A plastic separator parts liquid from extract air under a wafer bowl. It needs a support from the steel wall behind it. Datum: the separator's axis at its underside.

The separator is 140 mm in diameter and has two blind M4 threads in its underside, at 50 mm left and right. A 25 mm spigot points down from the middle. Round it slides a sleeve of 34 mm diameter, which must be able to rise until it touches the separator. The wall stands 115 mm behind the axis and has two M4 nuts, 45 mm left and right, 40 mm below the datum. A waste can fills the space from 75 mm below; its neck, 56 mm across and on the axis, rises to 57 mm below.

If the drain blocks, the separator and its liquid weigh 3 kg. Developer (2.38% TMAH) may drip on the support. Screws must be reachable from the front. Yearly need: 30.

The support is a shelf with one leg, folded from 3 mm 304 stainless. That resists drips and needs no weld.

The shelf is 130 mm wide, so the screws at ±50 mm have 15 mm to the edge. It runs from the wall to 40 mm in front of the axis. A 40 mm hole lets the 34 mm sleeve rise through it with 3 mm to spare all round.

The leg turns down and is 60 mm high, which stays 15 mm above the waste can. Its two screws lie below the separator, where a driver reaches them straight from the front.

A full separator puts 30 N at 115 mm from the wall. At the fold that is 30 × 109 / 195 = 17 MPa. The leg pivots on its lower edge, 20 mm under the screws, so each screw pulls about 86 N. Both are small.

The model, in OpenSCAD:

```openscad
// Separator bracket. Drawn upside down about the separator's axis, with its leg toward -y.

$fn = 96;

SIDES = [-1, 1];
CLEAR = 4.5;  // clearance holes, M4
PARTITION_Y = 520;
SPIN_Y = 280;
DRAIN_OFF = 125;
DRAIN_Y = SPIN_Y + DRAIN_OFF;
SEPARATOR_Z = [450, 605];
SEPARATOR_SCREWS = 100;
SPIGOT = [25, 40];
BRACKET_W = 130;
BRACKET_T = 3;
BRACKET_H = 60;
BRACKET_SCREWS = 90;
BRACKET_SCREW_Z = SEPARATOR_Z[0] - 40;

reach = PARTITION_Y - DRAIN_Y;
eps = 0.01;

function arc(c, r, from, to, n = 24) =
    [for (i = [0:n]) let (a = from + (to - from) * i / n) c + r * [cos(a), sin(a)]];

// A cutter through a sheet that lies on z = 0 to BRACKET_T.
module hole(d) {
    translate([0, 0, -eps])
        cylinder(d = d, h = BRACKET_T + 2 * eps);
}

// Side view of the folded sheet, y to the right and z up, with an inner radius of BRACKET_T.
module profile() {
    pivot = [2 * BRACKET_T - reach, 2 * BRACKET_T];
    polygon(concat(
        [[40, 0]],
        arc(pivot, 2 * BRACKET_T, 270, 180),
        [[-reach, BRACKET_H], [BRACKET_T - reach, BRACKET_H]],
        arc(pivot, BRACKET_T, 180, 270),
        [[40, BRACKET_T]]
    ));
}

module bracket() {
    difference() {
        rotate([90, 0, 90])
            linear_extrude(BRACKET_W, center = true)
                profile();

        hole(SPIGOT[0] + 15);

        for (s = SIDES) {
            translate([s * SEPARATOR_SCREWS / 2, 0, 0])
                hole(CLEAR);
            translate([s * BRACKET_SCREWS / 2, -reach, SEPARATOR_Z[0] - BRACKET_SCREW_Z])
                rotate([-90, 0, 0])
                    hole(CLEAR);
        }
    }
}

bracket();
```
